- A marker that a player pushes along a rail to show the score, 0 to 9, at one end of a football game.
- Datum: the rail's underside, at mid-width.
- Rail: ABS, 16 mm wide and 3 mm thick, with ten marks 15 mm apart on top. A board lies 5 mm below it.
- End blocks leave 158 mm of rail free. The marker must stop against them at 0 and at 9.
- It goes on from above once the rail is fixed, stays where it is put, and moves with one finger.
- Handled by children, indoors.
- Two per game, 20,000 a year.

Nine steps of 15 mm are 135 mm, and the rail has 158 mm free, so the slider is 23 mm long and the end blocks stop it exactly on 0 and 9. A 15 mm window shows one mark at a time.

It is moulded in ABS. The window does a second job: it frees the two side walls, 1.4 mm thick, from the top, so that they can bow outwards. Each has a hook 7.5 mm wide that reaches 0.8 mm under the rail and has a sloping lead-in, so the slider snaps on from above.

Friction holds it. The sides clear the rail by 0.2 mm, but above each hook a pad squeezes it by 0.2 mm. The pad squeezes fully only on the lowest 0.5 mm of the rail's edge, where the wall gives easily, and fades out 1.5 mm up. I expect 5 to 8 N to move it, to be tested. Its feet end 2.5 mm above the board.

CAD program (CadQuery, mm):

```python
"""Score slider. A frame whose sides pinch the rail and hook under it; z = 0 is the rail's underside."""

import math

import cadquery as cq

MOULD_PLAY = 0.3
RAIL_W = 16
RAIL_T = 3
SLIDER_L, SLIDER_WINDOW, SLIDER_WALL = 23, 15, 1.5
SLIDER_PLAY, SLIDER_PINCH, SLIDER_HOOK = 0.2, 0.2, 0.8
SLIDER_PAD = 0.5  # it pinches only so far up the rail, where its sides give easily

inside, pinch, hook = RAIL_W / 2 + SLIDER_PLAY, RAIL_W / 2 - SLIDER_PINCH, RAIL_W / 2 - SLIDER_HOOK
top, foot = RAIL_T + SLIDER_WALL, -2.5

outline = cq.Sketch().rect(2 * (inside + SLIDER_WALL), SLIDER_L).vertices().fillet(1)
slider = (
    cq.Workplane("XY", origin=(0, 0, foot))
    .placeSketch(outline)
    .extrude(top - foot, taper=1)
    .faces(">Z")
    .edges()
    .fillet(0.6)
)

channel_foot = inside + 0.1
channel_top = channel_foot - (RAIL_T - foot) * math.tan(math.radians(1))
channel = (
    cq.Workplane("XZ")
    .polyline([(-channel_foot, foot), (channel_foot, foot), (channel_top, RAIL_T), (-channel_top, RAIL_T)])
    .close()
    .extrude(SLIDER_L / 2, both=True)
)
window = cq.Workplane("XY").box(2 * inside, SLIDER_WINDOW, top, centered=(True, True, False))

pad = (
    cq.Workplane("XZ")
    .polyline([
        (inside + 0.5, foot), (inside + 0.5, RAIL_T - 0.5), (inside, RAIL_T - 0.5), (pinch, SLIDER_PAD), (pinch, -MOULD_PLAY),
        (hook, -MOULD_PLAY), (hook, -MOULD_PLAY - 0.5), (inside + 0.1, foot),
    ])
    .close()
    .extrude(SLIDER_WINDOW / 4, both=True)
)

result = slider.cut(channel).cut(window).union(pad).union(pad.mirror("YZ"))
```
